Bring 630 A out of the fixed end of a vacuum interrupter, and hold the interrupter by the same piece.

The datum is the outer face of the end cap, a stainless cup 0.91 mm thick with a 24 mm hole. Inside, the contact's back lies 36 mm from the datum; it has a pocket 10 wide and 3 deep. Outside, a copper foil pad 5 thick and then a support are drawn against the stem's end by an M10 × 30 bolt. Between its head and the stem lie 14.4 mm of washer, support and foil. The end may stand up to 5 mm outside the cap.

Closing presses on the stem with 1,690 N. All joints inside are brazed in one vacuum furnace run, and the seal must last for life. Quantity: 4,500 a year.

Oxygen-free copper conducts well and gives off no gas in the braze or in service. The piece is round, so it is turned, with the seats for contact and cap cut in one chucking to keep them in line.

The shank is 20 mm thick. Where the M10 hole runs in, 314 − 79 = 236 mm² remain, which is 2.7 A/mm². The closing force puts 7 N/mm² on the same section, low enough for copper softened by the braze.

A spigot of 9.9 enters the contact. A seat of 23.9 fills the cap's hole, and a 30 mm flange, 3 thick, lies on the cap's outside. It gives the braze a face to seal on and the foil about 560 mm² to press on. The hole is 24 deep; the bolt enters 15.6.

CAD program (CadQuery, mm):

```python
"""Fixed stem. The end cap's outer face, the datum, lies at z = 120; z runs outward."""

import cadquery as cq

BOTTLE_L = 120
CAP_HOLE = 24
CONTACT_T = 8
CONTACT_X = 76
SPIGOT_D = 10
SPIGOT_L = 3
STEM_D = 20
FIXED_END = BOTTLE_L + 3
FIXED_TAPPED = 24


def steps(z, *runs, edge=0.5):
    """Turns a stepped shaft from z through runs of (diameter, z at its end), with chamfered ends."""
    points = [(0, z)]
    for d, end in runs:
        points += [(d / 2, z), (d / 2, end)]
        z = end
    points.append((0, z))
    return (
        cq.Workplane("XZ")
        .polyline(points)
        .close()
        .revolve(360, (0, 0), (0, 1))
        .faces("<Z or >Z")
        .edges()
        .chamfer(edge)
    )


back = CONTACT_X + CONTACT_T
stem = steps(
    back - SPIGOT_L + 0.1,
    (SPIGOT_D - 0.1, back),
    (STEM_D, BOTTLE_L - 3),
    (CAP_HOLE - 0.1, BOTTLE_L),
    (30, FIXED_END),
)
stem = stem.faces(">Z").workplane(origin=(0, 0, FIXED_END)).hole(10, FIXED_TAPPED)

result = stem
```
